At the end of a robot's forearm is a welded box. Its bottom carries the reducer that turns the gripper, and everything the robot lifts hangs from it.

Datum: the tool axis, and the lower edges of the side cheeks.
- Cheeks' inner faces at ±79; the front wall's inner face at +81.5. The back wall stands on this part from -93 to -83.5.
- Reducer: flange 154 across, resting on top at a height of 25; body 122 across, passing down through; eight M8 screws on a 138 circle, the first at 22.5°, reaching 15 below the flange.
- The seat must be true to the axis after welding, with no weld bead near it.
- Load: 180 kg, doubled in stops; 1,030 N m about the axis.
- Water can get into the box.
- 120 a year.

The seat has to be cut after welding, so the part starts as plasma-cut S355, 19.05 mm thick and 186.5 × 158 mm, and is faced, bored and tapped in the finished box.

It sits with its underside 8 mm above the cheeks' lower edges and is welded from below. That keeps the cheeks' beads off the top, where the seat comes within 1 mm of the cheeks. The seat is a recess of 156 mm, cut 2 mm deep, which leaves 17 mm of plate at the required height of 25.

The bore is 122 mm for the reducer's body. Eight M8 threads go through the 17 mm, so the screws hold over 15. The peak torque asks 1,030 / 0.069 / 8 = 1.9 kN of each; at about 30 kN of preload and a friction of 0.15 each holds 4.5.

Four 6.6 mm holes in the corners, outside the seat, drain the box.

The model, in CadQuery:

```python
"""Wrist floor. The tool axis is z; z = 0 is the plate's underside, 8 mm above the cheeks' lower edges, and +x points to the front wall."""

import cadquery as cq

T10 = 9.53
T19 = 19.05
CLEAR = {3: 3.4, 4: 4.5, 5: 5.5, 6: 6.6, 8: 9, 10: 11, 12: 13.5, 16: 17.5, 20: 22}  # screw holes

TOOL_X = 285
TOOL_UNIT = dict(flange=154, body=122, case_screw=8, case_screws=138)
CHEEK_Y = 79
WRIST_FRONT = 376
FLOOR_SEAT = 17
FLOOR_BACK = 180
FLOOR_DRAINS = 132

floor = (
    cq.Workplane("XY")
    .box(WRIST_FRONT - T10 - FLOOR_BACK, 2 * CHEEK_Y, T19, centered=(False, True, False))
    .translate((FLOOR_BACK - TOOL_X, 0, 0))
    .faces(">Z")
    .workplane(origin=(0, 0, T19))
    .hole(TOOL_UNIT["flange"] + 2, T19 - FLOOR_SEAT)
    .rarray(FLOOR_DRAINS, FLOOR_DRAINS, 2, 2)
    .hole(CLEAR[6])
    .pushPoints([(0, 0)])
    .hole(TOOL_UNIT["body"])
    .polarArray(TOOL_UNIT["case_screws"] / 2, 22.5, 360, 8)
    .hole(TOOL_UNIT["case_screw"])
)

result = floor
```
